- Two of these hold a drone's plastic canopy, one at the nose and one at the tail.
- Datum: hub centre, and the top face of the hub's lower plate.
- The plate is 2 mm thick and ends 164 mm from the centre. It has two 3.4 mm holes, 153 mm out and 9 mm either side of the middle.
- The canopy's inner face is 170.4 mm out at plate level and leans inward by 4° going up. Its wall is 2 mm.
- An M4 screw comes through the canopy from outside, 13 mm above the plate and square to the wall. Nobody can reach behind it once the canopy is on.
- Load: the canopy's weight, about 0.4 kg, with rotor downwash and vibration.
- Wet with spray at times. Needed: 600 a year.

The canopy screw needs a fixed thread behind a leaning wall, 6.4 mm outside the plate's edge. A bent sheet angle does that with one fold. I laser-cut it from 2 mm 5052-H32, which takes an inside bend radius of 2 mm without cracking. 6061-T6 would be likely to crack there.

The foot starts 146 mm from the centre, so 18 mm of it lies on the plate, with two 3.4 mm holes over the plate's own. The upright is 22 mm high and leans back by 4°, so it lies flat against the canopy and the screw pulls without bending the plastic.

A 5.4 mm hole takes a self-clinching M4 nut, pressed in from the inside, where the screw's pull seats it. The width of 30 mm leaves 4.3 mm of metal beside each foot hole.

The part in FreeCAD (millimetres):

```python
"""Canopy bracket."""

from math import cos, radians, sin, tan
import FreeCAD as App
import Part
from FreeCAD import Vector

ARM_Z = 430
SIDES = (-1, 1)
SHEET = 2
CLEAR = {3: 3.4, 4: 4.5, 5: 5.5}
BEND_R = 2
HUB_GAP = 40
HUB_FLOOR = ARM_Z - HUB_GAP / 2
CANOPY_Z = 402
CANOPY_WALL = 2
CANOPY_DRAFT = 4
CANOPY_APOTHEM = 173
CANOPY_SCREW_Z = 423
BRACKET_W, BRACKET_H, BRACKET_FOOT, BRACKET_HOLES = 30, 22, 146, (153, 9)
CLINCH_HOLE = 5.4


def drill(shape, start, way, d, depth):
    return shape.cut(Part.makeCylinder(d / 2, depth, start, way))


Z = Vector(0, 0, 1)


def canopy_apothem(z):
    return CANOPY_APOTHEM - (z - CANOPY_Z) * tan(radians(CANOPY_DRAFT))


CANOPY_HOLES = [(Vector(s * canopy_apothem(CANOPY_SCREW_Z), 0, CANOPY_SCREW_Z - CANOPY_Z),
                 Vector(s * cos(radians(CANOPY_DRAFT)), 0, sin(radians(CANOPY_DRAFT)))) for s in SIDES]


def fillet_bend(shape, x, z, radius):
    """Round the edge that runs along y through the given x and z."""
    middle = Vector(x, 0, z)
    edges = [e for e in shape.Edges if e.CenterOfMass.distanceToPoint(middle) < 0.01]
    return shape.makeFillet(radius, edges)


def make_angle(foot, corner, lean, height, width):
    """Sheet that lies on z = 0 from x = foot, and turns up at x = corner, leaning back."""
    a = radians(lean)
    top = (corner - height * sin(a), height * cos(a))
    heel = (corner - SHEET * tan(a) - SHEET / cos(a), SHEET)
    points = [(foot, 0), (corner, 0), top, (top[0] - SHEET * cos(a), top[1] - SHEET * sin(a)), heel, (foot, SHEET)]
    section = Part.makePolygon([Vector(x, -width / 2, z) for x, z in points + points[:1]])
    angle = Part.Face(section).extrude(Vector(0, width, 0))
    angle = fillet_bend(angle, corner, 0, BEND_R + SHEET)
    return fillet_bend(angle, *heel, BEND_R)


BRACKET_CORNER = canopy_apothem(HUB_FLOOR) - CANOPY_WALL / cos(radians(CANOPY_DRAFT))
BRACKET_NUT = CANOPY_HOLES[1][0] + Z * (CANOPY_Z - HUB_FLOOR) - CANOPY_HOLES[1][1] * (CANOPY_WALL + SHEET)


def make_canopy_bracket():
    bracket = make_angle(BRACKET_FOOT, BRACKET_CORNER, CANOPY_DRAFT, BRACKET_H, BRACKET_W)
    for side in SIDES:
        bracket = drill(bracket, Vector(BRACKET_HOLES[0], side * BRACKET_HOLES[1], 0), Z, CLEAR[3], SHEET)
    return drill(bracket, BRACKET_NUT - CANOPY_HOLES[1][1], CANOPY_HOLES[1][1], CLINCH_HOLE, 2 * SHEET)


result = make_canopy_bracket()
Part.show(result)
```
